- Holds one milling tool holder, shank down, on a rail that leans its axis 45° forward. The holder must lift out freely.
- Datum: the rail's upper face, on the socket's axis. The rail is 2 mm steel with a 54.6 mm hole and two 5.5 mm holes, 38 mm uphill and downhill of the axis.
- BT40 or NT40 shank: 7:24 taper, 44.45 mm at the gauge line, 65.4 long, 63 mm flange up to 2 mm above that line; then a 23 mm pull stud, 35 long.
- HSK-A63 shank: 1:10 taper, 32 long, 48 mm across at 6.3 mm from its 63 mm flange.
- Neighbours sit 107 mm away. Below the rail, 63 mm around the axis is free, but only 57 mm at the two end sockets, where the rail's bolt heads stand.
- Load: 87 N straight down, 100 mm beyond the flange's seat.
- Oil, coolant, chips. Ground tapers must not be marked.
- 36,000 a year.

Two tapers cannot share one fitted seat, so both holders land on their flange. At this volume the socket is injection moulded, in polypropylene, which resists oil and is softer than a ground taper.

The recess is 64 mm at its floor and 25 deep, with the floor 10 mm above the rail. A 49 mm bore, 33 long and tapering 1:10, leaves the HSK shank about 0.4 mm of play, so it cannot wedge. A 26° cone then leads the stud to an 8 mm nose with a 29 mm exit, where the BT40 taper measures 28.7.

The 88 mm collar spreads the load on the rail. It is hollow from below, so walls stay near 3 mm, and holds two bosses for 4.8 mm screws. A long tool pulls the uphill screw with 62 × (110 − 44) / 82 = 50 N.

Every side wall has draft and there are no undercuts. The recess's low side holds up to 5 mm of coolant, and needs wiping.

CAD program (OpenSCAD, mm):

```openscad
// Socket.

$fn = 96;
eps = 0.01;

SCREW_YS = [-38, 38];
COLLAR_D = 88;
COLLAR_H = 35;
COLLAR_DRAFT = 1;
RIM_R = 2;
RECESS_D = 64;  // takes the 63 flange of BT40, NT40 and HSK-A63
RECESS_H = 25;
RECESS_DRAFT = 1.5;
BORE_D = 49;  // HSK-A63 taper (ISO 12164) with 0.4 of play
BORE_H = 33;
BORE_TAPER = 1 / 10;
LEAD_H = 15;  // a cone 26 degrees off the axis leads the pull stud into the nose
EXIT_D = 29;  // BT40 and NT40 taper (ISO 297) with 0.3 of play
NOSE_H = 8;
TAPER = 7 / 24;
WALL = 3;
STEP_R = 1;
SEAT_Z = COLLAR_H - RECESS_H;
ROOF_Z = COLLAR_H - WALL;
LEAD_Z = SEAT_Z - BORE_H;
NOSE_Z = LEAD_Z - LEAD_H;
EXIT_Z = NOSE_Z - NOSE_H;
FUNNEL = [
    [(BORE_D - BORE_H * BORE_TAPER) / 2, LEAD_Z],
    [(EXIT_D + NOSE_H * TAPER) / 2, NOSE_Z],
    [EXIT_D / 2, EXIT_Z]
];
BOSS_D = 9.6;
BOSS_BORE = 3.8;
BOSS_DRAFT = 0.5;
ARC_STEP = 18;  // degrees of a fillet per facet

// Points of the arc of radius r that rounds corner p between its neighbours a and b
function fillet(a, p, b, r) =
    let (
        u = (a - p) / norm(a - p),
        v = (b - p) / norm(b - p),
        half = acos(u * v) / 2,
        centre = p + (u + v) / norm(u + v) * r / sin(half),
        start = p + u * r / tan(half) - centre,
        from = atan2(start[1], start[0]),
        sweep = -sign(cross(u, v)) * (180 - 2 * half),
        steps = ceil(abs(sweep) / ARC_STEP)
    )
    [for (i = [0 : steps]) centre + r * [cos(from + sweep * i / steps), sin(from + sweep * i / steps)]];

// The rim gets RIM_R, the open ends stay sharp, all other corners get STEP_R
function corner_r(z) = z == COLLAR_H ? RIM_R : z == 0 || z == EXIT_Z ? 0 : STEP_R;

// Half section: skirt, rim, flange recess, seat, middle bore, lead-in and taper nose, all of one wall
module socket_section() {
    lean = tan(RECESS_DRAFT);
    skirt_lean = tan(COLLAR_DRAFT);
    skirt = COLLAR_D / 2;
    recess = RECESS_D / 2;
    bore = BORE_D / 2;
    points = [
        [skirt, 0],
        [skirt - COLLAR_H * skirt_lean, COLLAR_H],
        [recess + RECESS_H * lean, COLLAR_H],
        [recess, SEAT_Z],
        [bore, SEAT_Z],
        each FUNNEL,
        for (i = [len(FUNNEL) - 1 : -1 : 0]) FUNNEL[i] + [WALL, 0],
        [bore + WALL - WALL * BORE_TAPER / 2, SEAT_Z - WALL],
        [recess + WALL, SEAT_Z - WALL],
        [recess + WALL + RECESS_H * lean, ROOF_Z],
        [skirt - WALL - ROOF_Z * skirt_lean, ROOF_Z],
        [skirt - WALL, 0]
    ];
    n = len(points);
    polygon([
        for (i = [0 : n - 1])
            let (p = points[i], r = corner_r(p[1]))
            each r == 0 ? [p] : fillet(points[(i + n - 1) % n], p, points[(i + 1) % n], r)
    ]);
}

module socket() {
    lean = tan(BOSS_DRAFT);
    difference() {
        union() {
            rotate_extrude() socket_section();
            // screw bosses in the hollow collar, cored to its roof
            for (y = SCREW_YS)
                translate([0, y, 0])
                    cylinder(h = ROOF_Z + eps, r1 = BOSS_D / 2, r2 = BOSS_D / 2 + (ROOF_Z + eps) * lean, $fn = 48);
        }
        for (y = SCREW_YS)
            translate([0, y, -eps])
                cylinder(h = ROOF_Z + eps, r1 = BOSS_BORE / 2 + eps * lean, r2 = BOSS_BORE / 2 - ROOF_Z * lean, $fn = 48);
    }
}

socket();
```
